This cover closes one side of a steering gearbox, carries the end of the steering shaft and houses a wet brake. Take the joint face as datum, with the shaft's axis at its centre. The case has a 96 mm bore and five M8 threads on a 116 mm circle, the first at 36 degrees. Outward from the joint lies a 62 × 17 mm ball bearing with up to 9 kN radial load. Inward, from 18 to 44 mm, lie 86 mm friction discs and seven 1.5 mm steel plates; each plate has three lugs, 20 mm wide and reaching 95 mm diameter, at 60, 180 and 300 degrees. The cover must stop the plates turning against 75 N·m, take 2.1 kN of outward thrust from them, and keep them from sliding out inward. A 60 mm sleeve on the shaft moves to within 11.5 mm of the joint. It runs in oil; 400 a year.

Bearing, brake and case must share one axis, so a single grey iron casting holds all three and its seats are turned. Sand casting round a core suits 400 a year.

A 95.96 mm spigot, 50 mm long, centres the cover in the case and surrounds the brake. Its 87 mm bore clears the discs and ends in a shoulder 17.8 mm inside the joint, which takes the thrust. Three slots, 20.4 mm wide, run through the spigot's wall for the lugs. Each lug sees about 75 / 0.045 / 21 = 80 N, so plain iron flanks will do.

A groove of 91.5 mm diameter round the spigot takes a wire snap ring. It crosses the slots and keeps the plates in, yet stays within the case bore.

The 62 mm bearing bore runs on inward to the shoulder, so the 60 mm sleeve can enter it. It leaves the bearing 0.2 mm of end room. The bearing's pressure is 9,000 / (62 × 17) = 8.5 MPa. The end wall is 12 mm thick.

The model, in build123d:

```python
"""Lock cover. z runs outward from the joint face. Names in _Y, PACK_END and STEER_SEAT count from the gearbox's middle, where the joint is at PAD_Y."""

import math
from build123d import *

DRAFT = 1.1


def polar(radius, angle, start=(0, 0)):
    return start[0] + radius * math.cos(math.radians(angle)), start[1] + radius * math.sin(math.radians(angle))


def circle_of(count, pcd, first=0, centre=(0, 0)):
    return [polar(pcd / 2, first + k * 360 / count, centre) for k in range(count)]


def stepped(start, outside, bore=(), edge=0.5):
    """Half section (r, z) of a turned piece. outside and bore: (diameter, where it ends[, chamfer]) from start on. A step too low for a shoulder is a lead-in."""
    def run(rows, sign):
        points, z = [], start
        for k, (d, end, *own) in enumerate(rows):
            c = (own[0] if own else edge) * (d > 0)
            steps = [sign * (d - rows[n][0]) / 2 if 0 <= n < len(rows) else math.inf for n in (k - 1, k + 1)]
            first, last = [(0, 0) if step <= 0 else (c, c) if step > c + 0.45 else (step, max(step, 0.8)) for step in steps]
            points += [(d / 2 - sign * first[0], z), (d / 2, z + first[1]), (d / 2, end - last[1]), (d / 2 - sign * last[0], end)]
            z = end
        return list(dict.fromkeys((round(r, 6), z) for r, z in points))
    return run(outside, 1) + run(bore or [(0, outside[-1][1])], -1)[::-1]


B6305 = (25, 44.5, 62, 17)
PAD_Y = 150
END_FLOAT = 0.2
CLUTCH_TRAVEL = 7.5
COLLAR_Y = (88, 96)
DISCS, DISC_D, DISC_T, STEEL_T, LUG_W, LUG_ANGLES = 7, 86, 2.5, 1.5, 20, (60, 180, 300)  # number, diameter and thickness of the discs; thickness of the plates, width and angles of their lugs
LUG_SLOT = LUG_W + 0.4
OIL_FILM = 0.05
DISC_PITCH = DISC_T + STEEL_T + 2 * OIL_FILM
DISC_Y = [COLLAR_Y[1] + CLUTCH_TRAVEL + k * DISC_PITCH for k in range(DISCS)]  # inner faces of the discs with the brake on; the first disc is bonded to a collar on the 60 mm sleeve and travels with it
SNAP_RING, SNAP_Y = (91.5, 2, 6), DISC_Y[0] + 1.1  # groove, wire and gap of the ring that keeps the plates' lugs in their slots, with 0.09 mm of running clearance at each face
PACK_END, SPRING_Y, THRUST_W, BACKING_T = DISC_Y[-1] + DISC_PITCH, (103, 142), 4, 4
STEER_SEAT = SPRING_Y[1] + THRUST_W + BACKING_T
LOCK_FLANGE, LOCK_PCD, LOCK_BORE, LOCK_SPIGOT = (56, 11, 8), 116, 96, 50
LOCK_COVER = stepped(-LOCK_SPIGOT, [(LOCK_BORE - 0.04, SNAP_Y - 1.1 - PAD_Y, 0.3), (SNAP_RING[0], SNAP_Y + 1.1 - PAD_Y), (LOCK_BORE - 0.04, 0, 0.3), (150, 40, 0)],
                     [(DISC_D + 1, PACK_END - PAD_Y), (B6305[2], STEER_SEAT + B6305[3] + END_FLOAT - PAD_Y), (54, 20), (0, 40)])


def outline(points):
    """A face through (u, v[, r]): r > 0 rounds that corner, r < 0 reaches it by an arc that turns left."""
    at, edges, ends = [Vector(p[0], p[1]) for p in points], [], []
    for k, p in enumerate(points):
        r = p[2] if len(p) > 2 else 0
        back, on = (at[k - 1] - at[k]).normalized(), (at[(k + 1) % len(at)] - at[k]).normalized()
        half = math.radians(back.get_angle(on)) / 2
        cut = r / math.tan(half) if r > 0 else 0
        ends.append((at[k] + back * cut, at[k] + (back + on).normalized() * (r / math.sin(half) - r) if r > 0 else None, at[k] + on * cut, r))
    for k, (first, middle, last, r) in enumerate(ends):
        before = ends[k - 1][2]
        chord = first - before
        if r < 0:
            rise = -r - math.sqrt(r * r - chord.length**2 / 4)
            edges.append(Edge.make_three_point_arc(before, (before + first) / 2 + Vector(chord.Y, -chord.X).normalized() * rise, first))
        else:
            edges.append(Edge.make_line(before, first))
        if r > 0:
            edges.append(Edge.make_three_point_arc(first, middle, last))
    face = Face(Wire(edges))
    return face if face.normal_at().Z > 0 else -face


def turned(profile, mode=Mode.ADD):
    corners = [p for k, p in enumerate(profile) if p[0] or profile[k - 1][0] or profile[(k + 1) % len(profile)][0]]
    revolve(Plane.XZ * outline(corners), Axis.Z, mode=mode)


def drafted(shape, height, plane=Plane.XY, edge=0, draft=DRAFT, mode=Mode.ADD):
    """A cast pad that narrows away from its plane, with its far edge rounded."""
    face = outline(shape) if isinstance(shape, list) else shape
    solid = Solid.extrude_taper(face, (0, 0, height), draft)
    if edge:
        solid = solid.fillet(edge, solid.faces().sort_by(Axis.Z)[-1].edges())
    add(plane * solid, mode=mode)


def holes(points, d, depth, plane=Plane.XY):
    """Holes from the plane, against its normal."""
    add([plane * Pos(*p, -depth) * Solid.make_cylinder(d / 2, depth) for p in points], mode=Mode.SUBTRACT)


def eared(radius, ear, count, pcd, first=0):
    """A round flange with an ear at each bolt."""
    flank, points = math.radians(25), []
    reach = pcd / 2 + ear / math.sin(flank)
    foot = math.degrees(math.asin(reach * math.sin(flank) / radius) - flank)
    for a in [first + k * 360 / count for k in range(count)]:
        points += [(*polar(radius, a - foot), -radius), (*polar(reach, a), ear), polar(radius, a + foot)]
    return outline(points)


def cover_casting(profile, flange, count, pcd, first=0):
    with BuildPart() as cover:
        turned(profile)
        drafted(eared(*flange[:2], count, pcd, first), flange[2] + 4.2, Plane.XY.offset(-2.5), draft=2)
    return cover.part


def lock_cover_casting():
    end, r = -LOCK_SPIGOT - 2.5, LOCK_BORE / 2 + 2
    return cover_casting([(0, end), (r, end), (r + 1.5, -2.5), (43.5, 0), (43, 18, 3), (37.5, 18, 1.5), (37, 32, 5), (0, 32)], LOCK_FLANGE, 5, LOCK_PCD, 36)


def cover(casting, profile, bolts, thickness, hole=9, seat=23):
    with BuildPart() as piece:
        add(casting)
        turned(profile, Mode.INTERSECT)
        holes(bolts, hole, thickness, Plane.XY.offset(thickness))
        holes(bolts, seat, 30, Plane.XY.offset(thickness + 30))
    return piece.part


with BuildPart() as piece:
    add(cover(lock_cover_casting(), LOCK_COVER, circle_of(5, LOCK_PCD, 36), LOCK_FLANGE[2]))
    with BuildSketch(Plane.XY.offset(PACK_END - PAD_Y)):
        with PolarLocations(DISC_D / 2, len(LUG_ANGLES), LUG_ANGLES[0]):
            Rectangle(20, LUG_SLOT)
    extrude(amount=-LOCK_SPIGOT, mode=Mode.SUBTRACT)

result = piece.part
```
